Design the cover for the right-hand running gear of a tracked robot. It keeps feet, hoses and rubble away from the rollers and wheels. One per robot, 20 a year.

Datum: ground, midway between the tracks; x right, y forward, z up.

It sits inside the track loop, whose inner face runs at z 40 and z 220 and at radius 90 round the wheel centres at y ±450, z 130. The track's outer edge is at x 380, and the guard may not stand outside it.

Supports meet its inner face at x 377: M12 bolts at y −159 and 133, z 87, and M5 screws at y 328, 369, 410 and 451, z 133. The sprocket's M12 end bolt, at y −450, z 130, must be reachable with a socket. A type plate, 146 wide and 52 high, sits behind, centred at y −6, z 104. The track frame behind has its outer face at x 365 and its top at z 175. On that top, from y −25.5 to 79.5, lies a slide for the upper run, with its outer edge at x 357 from z 175 to 198.

It will be kicked, scraped and soaked.

A guard that gets scraped should be cheap to replace, so it is one piece of 3 mm S235, laser-cut, bent once and painted.

Its outer face lies at x 380, flush with the track. The top edge turns in by 22 at z 181. That fold stiffens a panel about one metre long and stays below the upper run. It passes 3 above the frame and ends 1 short of the slide, so it can be neither lower nor wider by more than that. The ends, at y −522 and 485, keep inside the track's arcs.

A 33 mm hole opposite the sprocket lets a socket reach the end bolt with the guard in place. Holes of 13.5 and 5.5 take the M12 bolts and M5 screws.

The lower edge is cut in scallops. The middle one rises to about z 130 and shows most of the type plate. There are also two 6 mm holes.

The part in CadQuery (millimetres):

```python
"""Right guard."""

import cadquery as cq

CLEAR = {3: 3.4, 4: 4.5, 5: 5.5, 6: 6.6, 8: 9, 10: 11, 12: 13.5}
sheet_t = 3
bend_r = 3
track_pitch = 72
track_links = 34
sprocket_teeth, axle_z = 9, 130
tread_r = 90
wheel_y = (track_links - sprocket_teeth) * track_pitch / 4  # idler at +, sprocket at -
roller_ys, roller_d = [-13 + 146 * k for k in (-2, -1, 1, 2)], 94
roller_z = axle_z - tread_r + roller_d / 2
guard_half, guard_top, guard_flange, guard_hole_d = 380, 181, 22, 33
guard_bolt_ys, guard_screw_ys, guard_screw_z = roller_ys[1:3], [328 + 41 * k for k in range(4)], 133


def outline(points):
    """A polygon; a third number rounds that corner."""
    corners = [p[:2] for p in points]
    sketch = cq.Sketch().polygon([*corners, corners[0]])
    for x, y, r in (p for p in points if len(p) == 3):
        sketch = sketch.vertices(cq.selectors.NearestToPointSelector((x, y, 0))).fillet(r).reset()
    return sketch


rear, front, lip_rear, lip_front = -522, 485, -493, 453
bend = bend_r + sheet_t
part = (
    cq.Workplane("XZ", origin=(0, front, 0))
    .moveTo(guard_half, 50)
    .lineTo(guard_half, guard_top - bend)
    .tangentArcPoint((guard_half - bend, guard_top), relative=False)
    .lineTo(guard_half - guard_flange, guard_top)
    .lineTo(guard_half - guard_flange, guard_top - sheet_t)
    .lineTo(guard_half - bend, guard_top - sheet_t)
    .tangentArcPoint((guard_half - sheet_t, guard_top - bend), relative=False)
    .lineTo(guard_half - sheet_t, 50)
    .close()
    .extrude(front - rear)
)

side = [(lip_rear, guard_top), (lip_rear, 169), (rear, 150, 30), (rear, 100, 30), (-474, 57, 35), (-312, 94, 480), (-168, 59, 45), (-7, 160, 165),
        (152, 61, 25), (310, 99, 480), (462, 64, 20), (front, 88, 25), (front, 155, 25), (lip_front, 172), (lip_front, guard_top)]
part = part.intersect(cq.Workplane("YZ").placeSketch(outline(side)).extrude(guard_half))

face = cq.Workplane("YZ", origin=(guard_half, 0, 0))
part = (
    part.copyWorkplane(face)
    .pushPoints([(-wheel_y, axle_z)])
    .hole(guard_hole_d, sheet_t)
    .pushPoints([(y, roller_z) for y in guard_bolt_ys])
    .hole(CLEAR[12], sheet_t)
    .pushPoints([(y, guard_screw_z) for y in guard_screw_ys])
    .hole(CLEAR[5], sheet_t)
    .pushPoints([(-161, 143), (175, 143)])
    .hole(6, sheet_t)
)

result = part
```
